- Closes the blind end of a 32 mm air cylinder and carries its rubber end stop.
- Datum: the shoulder in the barrel on which the cover's inner face lies; outward is positive.
- Barrel: 34 mm seat, 32.8 mm opening inside the shoulder. The seat wall is plain only from 0.65 to 3.1 mm; an airway and a ramp lie on either side.
- A 1.5 mm bore circlip bears at 4.2 mm. While being fitted, its lugs reach in to 11.6 mm radius.
- The fixture plate lies at 8.4 mm.
- End stop: rubber ring 2 mm thick on the inner face, with a bead of 20 mm bore, 0.8 mm thick, against that face. Above the bead its bore is 21.6 mm.
- The piston has a well of 21.6 mm, 1 mm deep, and may sink 1.2 mm into the rubber.
- Proof pressure 1.5 MPa; 1,500 a year.

Everything here is round, so the cover is turned from 6061-T6 bar and anodised. All the working faces are cut in one chucking, inner side out.

The flange is 33.9 mm across and 4.2 mm thick, which fills the space between shoulder and circlip. Its O-ring groove runs from 1.1 to 3.1 mm, on the plain part of the wall. A 31 × 1.5 ring on the 31.6 mm root has a 1.2 mm gap, a squeeze of 20%.

A 21 mm neck stands 1.8 mm into the cylinder, with a 20 mm groove for the stop's bead. The neck stays below the rubber's face, and with the piston's well it leaves the 1.2 mm of travel.

The outer boss is 22.5 mm, inside the circlip's lugs, and ends 0.3 mm short of the fixture plate. It forms a 3.9 mm floor behind an 18 mm pocket. At proof, 0.75 × 1.5 × 9²/3.9² gives 6 MPa.

The model, in build123d:

```python
"""End cover."""

from build123d import *

LEAD_IN = 0.3  # chamfer at the mouths of holes and the ends of spigots
RECESS_D = 34
RECESS_DEPTH = 8.4
RING_EDGE = 2.6
RING_GROOVE_W = 1.6
FLANGE_D = RECESS_D - 0.1  # the anodising of both pieces takes 0.035 of this play
FLANGE_H = RECESS_DEPTH - RING_EDGE - RING_GROOVE_W
GASKET_GROOVE_D, GASKET_GROOVE_W, GASKET_LAND = 31.6, 2, 1.1  # 20% squeeze, between the ramp and the airway
BOSS_D, BOSS_H = 22.5, 3.9
NECK_D, END_NECK_H, BEAD_GROOVE_D, BEAD_GROOVE_W = 21, 1.8, 20, 0.9
POCKET_D, POCKET_DEPTH = 18, 6  # in the end cover
COVER_TOP = FLANGE_H + BOSS_H
ON_BASE = (Align.CENTER, Align.CENTER, Align.MIN)


def turned(outline, mode=Mode.ADD):
    """Revolves a closed outline of (radius, z) about z, in the part being built."""
    with BuildSketch(Plane.XZ, mode=Mode.PRIVATE) as half:
        with BuildLine():
            Polyline(*outline, close=True)
        make_face()
    revolve(half.sketch, axis=Axis.Z, mode=mode)


def cover_outside(neck_h):
    """(radius, z) round a cover's neck, flange and boss; z = 0 is the face that lies on the body's shoulder."""
    neck, bead, r, gasket, boss = NECK_D / 2, BEAD_GROOVE_D / 2, FLANGE_D / 2, GASKET_GROOVE_D / 2, BOSS_D / 2
    low, high = GASKET_LAND, GASKET_LAND + GASKET_GROOVE_W
    return [(0, -neck_h), (neck - LEAD_IN, -neck_h), (neck, LEAD_IN - neck_h), (neck, -BEAD_GROOVE_W), (bead, -BEAD_GROOVE_W), (bead, 0),
            (r - LEAD_IN, 0), (r, LEAD_IN), (r, low), (gasket, low), (gasket, high), (r, high), (r, FLANGE_H),
            (boss, FLANGE_H), (boss, COVER_TOP - LEAD_IN), (boss - LEAD_IN, COVER_TOP), (0, COVER_TOP)]


with BuildPart() as cover:
    turned(cover_outside(END_NECK_H))
    with Locations((0, 0, -END_NECK_H)):
        Cylinder(POCKET_D / 2, POCKET_DEPTH, align=ON_BASE, mode=Mode.SUBTRACT)

result = cover.part
```
